A field robot's roof needs a cross member over its front legs, 12 a year, for rain and mud; each leg pushes up with 1.3 kN through a brace bolted 769 to 883 mm from the middle, by M8 slot nuts in a 10 mm slot, from which cans and an electronics box also hang; a lifting eye uses a second slot on top. Its ends meet side rails whose faces are 2,110 mm apart, each bringing an M8 screw on the centre line and 6 mm pin holes 30 mm before and behind it. Five rails, 45 mm high, butt on its rear face at 0, ±390 and ±590 mm; each has an M8 thread and a 6 mm dowel 17.5 mm from it, toward the middle (to the right on the central rail), and is drawn up from the front by a screw on a 16 x 27 mm sleeve, against an inner block pinned 30 mm either side.

The member must be as high as the rails, 45 mm, so stiffness has to come from its width and flanges. I use a 90 x 45 slotted aluminium profile with 3.2 mm flanges. It brings both slots along its whole length, and needs only cutting to length and holes.

It is sawn to 2,110 mm. Each end has an M8 thread 22 mm deep in the core and two reamed pin seats 10 mm deep, 30 mm either side. The profile has ports there, so the reamer only brings them to size. Two pins so far apart resist the twist that a leg puts into the beam.

At each rail the rear wall has a 9 mm screw hole and three 6 mm holes: one for the dowel and two for the block's pins. The sleeve enters from the front through a 16.2 mm hole with a countersunk mouth, and stops inside at the block, so tightening the screw can't crush the hollow section. The end edges are broken by 0.3 mm before the powder coat, because hands meet them.

CAD program (CadQuery, mm):

```python
"""Leg beam."""

import cadquery as cq

PIN_FIT = 0.02
CLEAR = {3: 3.4, 4: 4.5, 5: 5.5, 6: 6.6, 8: 9, 10: 11}
EDGE_BREAK = 0.3  # brushed onto the outer edges of both sawn ends
ROOF_WIDTH = 2200
BEAM, BEAM_WALL, BEAM_CORNER, BEAM_FILLET = 45, 1.6, 3, 0.8
SLOT, SLOT_LIP, SLOT_ROOM, SLOT_DEPTH, CORE_HOLE, CORE_BOSS = 10, 3.5, 20, 11.5, 6.8, 13
CORE_THREAD = 22
KEY_HOLE = 16.2
KEY_MOUTH = 17
LEG_BEAM, LEG_BEAM_FLANGE = 90, 3.2  # the wide profile that ties the front legs together
DOWEL, DOWEL_SEAT, DOWEL_PORT, DOWEL_BOSS = (6, 20), 10, 5.8, 9  # dowels locate each joint and carry its shear and twist
DOWEL_PORTS = {BEAM: (-17.5,), LEG_BEAM: (-30, 30)}  # across each profile
BLOCK_HOLES = (-DOWEL_PORTS[BEAM][0], *DOWEL_PORTS[LEG_BEAM])
BEAM_LENGTH = ROOF_WIDTH - 2 * BEAM
PODS = {"right": (490, -70, 330), "left": (-490, 195, 150)}  # x, y and heading of the two arm units bolted under the rails; only x counts here
BASE_BOLTS = (100, 170)
RAIL_XS = sorted([0, *(x + side * BASE_BOLTS[0] for x, _, _ in PODS.values() for side in (-1, 1))])


def both_sides(half):
    """A list of (x, y) on the right, followed by its mirror image on the way back."""
    return [*half, *((-x, y) for x, y in reversed(half))]


RAIL_WAYS = {x: -1 if x > 0 else 1 for x in RAIL_XS}  # the way to each rail's dowel: those on the right lie upside down
length = BEAM_LENGTH
width = LEG_BEAM
ports = [(y, 0) for y in DOWEL_PORTS[width]]

half, side = BEAM / 2, width / 2 - BEAM_WALL
inner = half - LEG_BEAM_FLANGE
lip, floor, room = half - SLOT_LIP, half - SLOT_DEPTH, SLOT_ROOM / 2
groove = [(SLOT / 2, half + 1), (SLOT / 2, lip), (room, lip), (room, lip - 3), (SLOT / 2, floor)]
cell = [(side, inner), (room + BEAM_WALL, inner), (room + BEAM_WALL, lip - 3.7), (SLOT / 2 + 0.7, floor - BEAM_WALL), (1.2, floor - BEAM_WALL)]

grooves = (
    cq.Workplane("YZ")
    .polyline(both_sides(groove)).close()
    .extrude(length / 2, both=True)
    .mirror("XY", union=True)
)

# webs and screw bosses that stand in the hollow cells
webs = (
    cq.Workplane("YZ")
    .pushPoints(ports).rect(BEAM_WALL, BEAM)
    .extrude(length / 2, both=True)
    .pushPoints(ports).circle(DOWEL_BOSS / 2)
    .extrude(length / 2, both=True)
)
core = cq.Workplane("YZ").circle(CORE_BOSS / 2).extrude(length / 2, both=True)

cells = (
    cq.Workplane("YZ")
    .polyline([*cell, *((y, -z) for y, z in reversed(cell))]).close()
    .extrude(length / 2, both=True)
    .edges("|X and >Y").fillet(BEAM_FILLET)
    .mirror("XZ", union=True)
    .cut(webs)
    .cut(core)
)

beam = (
    cq.Workplane("XY")
    .box(length, width, BEAM)
    .edges("|X").fillet(BEAM_CORNER)
    .faces("<X or >X").edges().chamfer(EDGE_BREAK)
    .cut(grooves)
    .cut(cells)
    .cut(cq.Workplane("YZ").circle(CORE_HOLE / 2).extrude(length / 2, both=True))
    .cut(cq.Workplane("YZ").pushPoints(ports).circle(DOWEL_PORT / 2).extrude(length / 2, both=True))
)

# core threads and dowel seats in both ends
for end in (-1, 1):
    face = cq.Workplane("YZ", origin=(end * length / 2, 0, 0))
    beam = beam.cut(face.circle(8 / 2).extrude(-end * CORE_THREAD))
    beam = beam.cut(face.pushPoints(ports).circle((DOWEL[0] - PIN_FIT) / 2).extrude(-end * DOWEL_SEAT))

# key holes from the front
beam = (
    beam.copyWorkplane(cq.Workplane("XZ", origin=(0, -width / 2, 0)))
    .pushPoints([(x, 0) for x in RAIL_XS])
    .cskHole(KEY_HOLE, KEY_MOUTH, 90, depth=width - 2 * BEAM_WALL)
)

# screw and dowel holes in the rear wall, where the rails butt on
rear = cq.Workplane("XZ", origin=(0, width / 2, 0))
screws = rear.pushPoints([(x, 0) for x in RAIL_XS]).circle(CLEAR[8] / 2).extrude(BEAM_WALL)
dowels = (
    rear.pushPoints([(x + way * hole, 0) for x, way in RAIL_WAYS.items() for hole in BLOCK_HOLES])
    .circle(DOWEL[0] / 2)
    .extrude(2 * BEAM_WALL)
)

result = beam.cut(screws).cut(dowels)
```
